A motor's steel worm drives this wheel in the first stage of a small gearbox, with a reduction of 30 to 1. The worm has one right-hand start, module 0.4, a 5.2 mm pitch diameter, a 4.4 degree lead angle and a 20 degree pressure angle; it turns at 3,000 rpm in grease. Its axis passes 8.62 mm from the wheel's. The wheel is fast on a hardened 4.33 mm seat and rests on a shoulder, with the worm's axis 2.1 mm above that shoulder and a fixed post 3.0 mm above it. It is lowered along its own axis after the worm is in place. In a jam it passes about 0.05 N m. 6,000 are needed a year.

Sliding decides the material: a steel worm at 3,000 rpm runs well on brass, and C360 cuts cleanly. The blank is turned and reamed, then hobbed at the worm's lead angle.

One start and 30 to 1 mean 30 teeth, with a pitch diameter of 0.4 × 30/cos 4.4° = 12.04 mm. I keep the wheel cylindrical, with right-hand helical teeth. A throated wheel would touch more of the worm but could not be lowered past it.

The load is small: 0.05 N m at 6 mm radius is about 8 N on the teeth. A width of 2.8 mm carries that easily and leaves 0.2 mm under the post. The tooth space has 0.05 mm of backlash, all taken off the wheel. The 4.3 mm bore presses onto the seat with 0.03 mm, so no key weakens so small a part.

The model, in FreeCAD:

```python
"""Worm wheel. Right-hand helical teeth."""

import FreeCAD as App
import Part
from FreeCAD import Vector
from math import acos, asin, atan2, copysign, cos, degrees, hypot, pi, radians, sin, sqrt, tan

PRESSURE_ANGLE = 25  # a default, like BACKLASH; this wheel takes the two WORM_ values instead
ROOT_FILLET = 0.3  # modules
BACKLASH = 0.025  # off each tooth
WORM_PRESSURE_ANGLE = 20
WORM_BACKLASH = 0.05
WORM_MODULE = 0.4
WORM_PITCH_D = 5.2
LEAD_ANGLE = degrees(asin(WORM_MODULE / WORM_PITCH_D))  # 4.4 degrees: it locks itself
WHEEL_TEETH = 30
WHEEL_PITCH_D = WORM_MODULE * WHEEL_TEETH / cos(radians(LEAD_ANGLE))
GEAR_BORE = 4.3  # pressed on the 4.33 seat
GEAR_W = 2.8


def polar(r, angle):
    return Vector(r * cos(radians(angle)), r * sin(radians(angle)), 0)


def radius_arc(start, end, radius):
    """The short arc between two points, bulging to the left for a positive radius."""
    chord = end - start
    sagitta = radius - copysign(sqrt(radius**2 - (chord.Length / 2) ** 2), radius)
    middle = (start + end) * 0.5 + Vector(-chord.y, chord.x, 0) * (sagitta / chord.Length)
    return Part.Arc(start, middle, end).toShape()


def gear_outline(module, teeth, shift, addendum=1, helix=0, pressure_angle=PRESSURE_ANGLE, backlash=BACKLASH):
    """Involute teeth with filleted roots, the first one centred on +x."""
    pitch = module * teeth / cos(radians(helix)) / 2
    pressure = atan2(tan(radians(pressure_angle)), cos(radians(helix)))
    base, tip, root = pitch * cos(pressure), pitch + module * (addendum + shift), pitch - module * (1.25 - shift)
    involute = lambda angle: tan(angle) - angle
    at_pitch = (pi / 2 + 2 * shift * tan(pressure)) / teeth - backlash / pitch / 2
    half = lambda r: degrees(at_pitch + involute(pressure) - involute(acos(min(base / r, 1))))
    blend = ROOT_FILLET * module
    if root + blend > hypot(base, blend):  # the fillet runs into the involute
        start, foot = hypot(base, sqrt((root + blend) ** 2 - base**2) - blend), half(root + blend) + degrees(blend / base)
    else:  # or into a radial flank under it
        start, foot = sqrt((root + blend) ** 2 - blend**2), half(base) + degrees(asin(blend / (root + blend)))
    radii = [max(base, start) + (tip - max(base, start)) * (k / 4) ** 1.5 for k in range(5)]
    tooth = []
    for side in (-1, 1):
        flank = Part.BSplineCurve()
        flank.interpolate([polar(r, side * half(r)) for r in radii])
        tooth.append(flank.toShape())
        if start < base:
            tooth.append(Part.LineSegment(polar(start, side * half(base)), polar(base, side * half(base))).toShape())
        tooth.append(radius_arc(polar(start, side * half(start)), polar(root, side * foot), side * blend))
    tooth.append(radius_arc(polar(tip, -half(tip)), polar(tip, half(tip)), -tip))
    tooth.append(radius_arc(polar(root, foot), polar(root, 360 / teeth - foot), -root))
    edges = [edge.rotated(Vector(0, 0, 0), Vector(0, 0, 1), 360 * k / teeth) for k in range(teeth) for edge in tooth]
    return Part.Wire(Part.sortEdges(edges)[0])


def wheel_twist(height):
    return degrees(2 * height * tan(radians(LEAD_ANGLE)) / WHEEL_PITCH_D)


outline = gear_outline(WORM_MODULE, WHEEL_TEETH, 0, 1, LEAD_ANGLE, WORM_PRESSURE_ANGLE, WORM_BACKLASH)
spine = Part.makePolygon([Vector(0, 0, 0), Vector(0, 0, GEAR_W)])
helix = Part.makeHelix(360 / wheel_twist(GEAR_W) * GEAR_W, GEAR_W, WHEEL_PITCH_D / 2)
sweep = Part.BRepOffsetAPI.MakePipeShell(spine)
sweep.setAuxiliarySpine(helix, True, 0)
sweep.add(outline)
sweep.build()
sweep.makeSolid()
wheel = sweep.shape()
wheel = wheel.cut(Part.makeCylinder(GEAR_BORE / 2, GEAR_W + 2, Vector(0, 0, -1)))

result = wheel
Part.show(result)
```
